- One pinion is to serve two servo motors of a robot arm, with two different wheels.
- Datum: the end face of the motor shaft, outward positive.
- The shaft is 14 mm thick and has a socket of 8 mm, 17 mm deep, with a 3 mm cross hole 8 mm below its end. The motor's bearings must not be hammered on.
- Wheels: 165 teeth at 62.3 mm, and 118 teeth at 45.85 mm from the motor's axis. Both have module 0.7, 20 degrees and a profile shift of -0.5.
- The wheels' faces lie between 4 and 13 mm and float 2 mm either way. Another gear turns 16 mm out.
- Peak torque 4.5 N m, reversing, up to 3,900 rpm, in oil.
- 800 a year.

Both centre distances work out to 13 teeth: (165 + 13) x 0.35 = 62.3 and (118 + 13) x 0.35 = 45.85. So few teeth would be undercut, and a shift of +0.5 prevents that. The tips are trimmed to 11.06 mm so that they do not become sharp.

The teeth are 14.5 mm long. They cover nearly all of the wheels' float and stay 1.5 mm from the gear beyond.

The shank is 8.01 mm thick and 16 mm long. Chilled in liquid nitrogen, it shrinks by about 0.015 mm and slips into the socket without force, as long as the interference stays below that. Dry ice is not enough: it takes off only 0.009 mm. The shank is ground to between 8.010 and 8.015 mm, and the thickest has no room left in a socket of 8.000 mm. So a split clamp holds the shaft's free end meanwhile, and no push reaches the motor's bearings. At room temperature the 0.01 mm of interference holds about 16 N m at a friction of 0.13, against 4.5. A 3 mm hole takes a cross pin that secures it.

The tooth roots lie at 8.05 mm, just above the shank, so the hob can run out freely. 16MnCr5 is hobbed soft and case-hardened; then the shank is ground and the flanks are honed.

The part in CadQuery (millimetres):

```python
"""Small motor pinion. z = 0 is the end face of the motor shaft, and z runs into the motor: the brief's outward is -z here."""

import math
import cadquery as cq

EDGE = 0.5
SOCKET, PIN = 8, 3
PINION_SHANK, PINION_PRESS = 16, 0.01  # chilled, the shank slips in without force; the fit carries the torque, and the cross pin secures it
SHIFT, BACKLASH = 0.5, 0.04  # a plain gear's backlash in mm
PINION_TIP_CUT = 0.1
FINE, MOTOR_TEETH, PINION = 0.7, 13, 14.5


def polar(radius, angle):
    return radius * math.cos(math.radians(angle)), radius * math.sin(math.radians(angle))


def flank(module, teeth, shift, play):
    """Radius and half the tooth's angle at the root and at five points of a 20 degree involute."""
    pitch, pressure = module * teeth / 2, math.radians(20)
    base, root, tip = pitch * math.cos(pressure), pitch + module * (shift - 1.25), pitch + module * (shift + 1)
    half = (math.pi / 2 + 2 * shift * math.tan(pressure) - play) / teeth + math.tan(pressure) - pressure
    low = max(base, root)
    rolls = [(r, math.acos(min(base / r, 1))) for r in (root, *(low + share * (tip - low) for share in (0, 0.12, 0.3, 0.65, 1)))]
    return [(r, math.degrees(half - math.tan(roll) + roll)) for r, roll in rolls]


def tip_diameter(module, teeth, shift):
    return module * (teeth + 2 + 2 * shift)


def toothed(module, teeth, shift, start, end):
    """A spur gear with uncut tips; a tooth stands on +x."""
    side = flank(module, teeth, shift, BACKLASH / module)
    tooth = [(r, -a) for r, a in side] + side[::-1] + [(side[0][0], 360 / teeth - side[0][1])]
    outline = cq.Workplane("XY", origin=(0, 0, start)).moveTo(*polar(*tooth[0]))
    for k in range(teeth):
        p = [polar(r, a + 360 * k / teeth) for r, a in tooth]
        outline = (
            outline.lineTo(*p[1])
            .threePointArc(p[2], p[3])
            .threePointArc(p[4], p[5])
            .lineTo(*p[6])
            .threePointArc(p[7], p[8])
            .threePointArc(p[9], p[10])
            .lineTo(*p[11])
            .lineTo(*p[12])
        )
    return outline.close().extrude(end - start)


head = (
    cq.Workplane("XY", origin=(0, 0, -PINION))
    .circle(tip_diameter(FINE, MOTOR_TEETH, SHIFT - PINION_TIP_CUT) / 2)
    .extrude(PINION)
    .edges("%CIRCLE")
    .chamfer(EDGE)
    .intersect(toothed(FINE, MOTOR_TEETH, SHIFT, -PINION, 0))
)

shank = (
    cq.Workplane("XY")
    .circle((SOCKET + PINION_PRESS) / 2)
    .extrude(PINION_SHANK)
    .faces(">Z")
    .edges()
    .chamfer(EDGE)
)

cross_pin = cq.Workplane("YZ", origin=(0, 0, PINION_SHANK / 2)).circle(PIN / 2).extrude(SOCKET, both=True)

result = head.union(shank).cut(cross_pin)
```
